The mains units of a bench-top tensile tester need an earthed enclosure round sides and back, 300 a year, indoors. From bench level midway between the feet, it stands on a floor plate at z 28 with edges at x ±254, y 184, meets the fascia at y -108 and carries a cast rim on its top edge at z 196; four lugs fixed to its foot have outer faces at x ±238 (y 94) and y 168 (x ±100). The rim's 3.5 mm screws enter at (y, z) = (-85, 72), (-60, 152) and (20, 185) on each side and at x ±150, z 185 behind, and may be 0.8 mm out; a C14 inlet that snaps into 1.5 mm panels sits on the right at y 86, z 76, and a 60 mm fan blows out at x 90, z 135, its face at y 179.5. The earth lead is bolted to an M5 stud, welded to the inner face of the right wall at y -75, z 110 and kept free of powder.

Three walls and their feet come from one laser-cut blank of DC01, folded and powder coated, so the enclosure has no seam at its rear corners and is earthed as one piece. The sheet is 1.5 mm because the inlet's snaps need that panel; its cut-out is 27.5 mm high and 47.5 mm long.

A 14 mm flange turns in along each foot. It rests on the floor plate and ends exactly at the lugs' faces, where they are welded. Full-length flanges would collide in the corners, so each stops 5 mm short and is mitred.

The walls stand 2 mm inside the plate's edge. The rim's holes are 6.5 mm, which gives its screws 1.5 mm each way against 0.8 mm of scatter.

Seven upright slots let the fan's air out, 1 mm behind the fan. They are 4.5 mm wide, too narrow for a finger to reach the rotor.

The part in CadQuery (millimetres):

```python
"""Housing. Sides and back in one folded sheet, with a flange turned in at the foot of each."""

import math
import cadquery as cq

FLOOR_Z = 22
FLOOR_T = 6
FLOOR_TOP = FLOOR_Z + FLOOR_T
SEAM_Y, SEAM_GAP = -108, 0.4  # where the fascia meets the white covers
WALL_X, WALL_BACK, WALL_TOP, SHEET_T, WALL_FLANGE = 252, 182, 196, 1.5, 14
FLANGE_SHORT, FLANGE_MITRE = 2 * SHEET_T + 2, WALL_FLANGE - 2 * SHEET_T  # each flange stops so far from the corner, and is mitred
RIM_SIDE_SCREWS = [(-85, 72), (-60, 152), (20, 185)]  # far from the housing's corners, where its sides spring to the casting's width
RIM_BACK_SCREWS = [(-150, 185), (150, 185)]
INLET_Y = 86
INLET_Z = 76
INLET_CUT = (27.5, 47.5)
FAN_X = 90
FAN_Z = 135
GRILLE_SLOT = 4.5
LEFT = (-1, 0, 0)
RIGHT = (1, 0, 0)
FRONT = (0, -1, 0)
BACK = (0, 1, 0)
WIDE_HOLE = 6.5  # for the rim's 3.5 mm screws, under large washers; it gives them 1.5 each way


def angle_section(plane, leg, other, thickness):
    """Sheet bent square, inside radius one thickness; the outer corner lies at the origin and the legs along +x and +y."""
    return (
        cq.Workplane(plane)
        .moveTo(leg, 0)
        .lineTo(leg, thickness)
        .lineTo(2 * thickness, thickness)
        .tangentArcPoint((thickness, 2 * thickness), relative=False)
        .lineTo(thickness, other)
        .lineTo(0, other)
        .lineTo(0, 2 * thickness)
        .tangentArcPoint((2 * thickness, 0), relative=False)
        .close()
    )


def fan_grille(slot):
    grille = cq.Workplane("XZ", origin=(FAN_X, WALL_BACK, FAN_Z))
    for x in range(-24, 25, 8):
        grille = grille.moveTo(x, 0).slot2D(round(2 * math.sqrt(28**2 - x**2)), slot, 90)
    return grille


front = SEAM_Y + SEAM_GAP


def wall_block(inset, radius):
    """The space within the walls' outline, less the inset, with its back corners rounded."""
    return (
        cq.Workplane("XY", origin=(0, front, FLOOR_TOP + 2 * SHEET_T))
        .box(2 * (WALL_X - inset), WALL_BACK - inset - front, WALL_TOP - FLOOR_TOP - 2 * SHEET_T, centered=(True, False, False))
        .edges("|Z and >Y")
        .fillet(radius)
    )


housing = wall_block(0, 2 * SHEET_T).cut(wall_block(SHEET_T, SHEET_T))

# flanges
long, wide = WALL_BACK - FLANGE_SHORT - front, WALL_X - FLANGE_SHORT
for at, inward, along, length in (
    ((-WALL_X, front + long), RIGHT, FRONT, long),
    ((WALL_X, front), LEFT, BACK, long),
    ((wide, WALL_BACK), FRONT, LEFT, 2 * wide),
):
    plane = cq.Plane(origin=(*at, FLOOR_TOP), xDir=inward, normal=along)
    housing = housing.union(angle_section(plane, WALL_FLANGE, 4 * SHEET_T, SHEET_T).extrude(length))

# mitres
root = [(WALL_X - 2 * SHEET_T, WALL_BACK - FLANGE_SHORT), (WALL_X - FLANGE_SHORT, WALL_BACK - 2 * SHEET_T)]
mitre = (
    cq.Workplane("XY", origin=(0, 0, FLOOR_TOP))
    .polyline([*root, *[(x - FLANGE_MITRE, y - FLANGE_MITRE) for x, y in root[::-1]]])
    .close()
    .extrude(SHEET_T)
)
housing = housing.cut(mitre).cut(mitre.mirror("YZ"))

# inlet and fan grille
inlet = cq.Workplane("XY", origin=(WALL_X, INLET_Y, INLET_Z)).box(2 * SHEET_T, INLET_CUT[1], INLET_CUT[0])
housing = housing.cut(inlet).cut(fan_grille(GRILLE_SLOT).extrude(SHEET_T))

# the screws that hold the rim
side_holes = cq.Workplane("YZ").pushPoints(RIM_SIDE_SCREWS).circle(WIDE_HOLE / 2).extrude(WALL_X + 1, both=True)
back_holes = cq.Workplane("XZ", origin=(0, WALL_BACK, 0)).pushPoints(RIM_BACK_SCREWS).circle(WIDE_HOLE / 2).extrude(SHEET_T)
housing = housing.cut(side_holes).cut(back_holes)

result = housing
```
